Cables, switches and a 230 V motor sit in an earthed steel hood at the end of a rotary table, and service staff need to reach them through its flat end, which coolant splashes. Seen from that end and measured from the tilt axis, the opening reaches 91 mm to the front and up, with a round upper front corner about the axis, 141 mm to the back and 103 mm down; the frame around it is flat, carries M4 clinch nuts on its inside, and ends at 115, 115, 165 and 127 mm. A closed-cell foam gasket, squeezed from 3 to 2 mm, lies between frame and the part wanted here, of which we use 300 a year.

A flat sheet closes a flat frame, so no bends are needed: DC01, 2 mm thick, laser cut, tumbled to take off the burrs, and powder coated against coolant. But powder and foam also insulate the lid from the hood, so its screws alone would not surely earth it, and a chafed motor cable could make it live. An M4 weld stud, 10 mm long, therefore stands on the inner face, 13 mm inside the back edge of the opening, level with the hood's earth stud and clear of the swinging motor. It is welded on before coating, and its thread and seat are masked to keep them free of powder. We ask the designer of the wiring for a green-yellow lead that joins it to the hood's earth stud: 0.75 mm², against 0.5 mm² for the motor's cores, and 160 mm long with an M4 ring at each end. That lets the lid be turned aside to undo the lead, which is still too short to reach the motor. A bare spot under a screw's head would not do, as coolant would rust it and only soft foam would keep it pressed.

The outline lies 14 mm outside the opening all round, which gives the foam a land 14 mm wide. That makes the lid 260 mm wide and 222 mm high. It stays 10 mm inside the frame's edge, clear of the hood's corner seams. The upper front corner has a radius of 105 mm about the axis, so the land keeps its width there too; the other corners have 7 mm.

Ten holes of 4.5 mm take M4 screws along the middle of the land. They stand at most 104 mm apart, to keep the thin sheet from bowing off the foam between them.

The part in OpenSCAD (millimetres):

```openscad
// Hood lid, lying flat: x runs to the back, y up and z out of the hood.
// The tilt axis passes through x = 0, y = 160, not through the origin.

$fn = 96;

CLEAR_M4 = 4.5;
AXIS_Z = 160;
SHEET = 2;
FOAM_W = 14;
HOOD_R = 114;
HOOD_BACK = 164;
HOOD_BOTTOM = 34;
HOOD_LID_INSET = 9;
HOOD_LID_SCREWS = [
    [-98, 50], [-16, 50], [66, 50], [148, 50], [148, 154],
    [148, 258], [74, 258], [0, 258], [-69, 229], [-98, 145]
];
EARTH_STUD = [128, 200];  // M4 weld stud; keep thread and seat free of powder
EARTH_STUD_D = 4;
EARTH_STUD_L = 10;

eps = 0.01;

module hood_lid_outline() {
    r = HOOD_R - HOOD_LID_INSET;
    corner = FOAM_W / 2;
    front = -r + corner;
    back = HOOD_BACK - HOOD_LID_INSET - corner;
    bottom = HOOD_BOTTOM + HOOD_LID_INSET + corner;
    top = AXIS_Z + r - corner;

    hull() {
        for (p = [[front, bottom], [back, bottom], [back, top]])
            translate(p) circle(r = corner);
        // brow
        translate([0, AXIS_Z]) circle(r = r, $fn = 360);
    }
}

module lid() {
    thick = SHEET;

    difference() {
        linear_extrude(height = thick) hood_lid_outline();
        for (p = HOOD_LID_SCREWS)
            translate([p[0], p[1], -eps])
                cylinder(d = CLEAR_M4, h = thick + 2 * eps);
    }
    // earth stud, on the inner face
    translate([EARTH_STUD[0], EARTH_STUD[1], -EARTH_STUD_L])
        cylinder(d = EARTH_STUD_D, h = EARTH_STUD_L + eps);
}

lid();
```
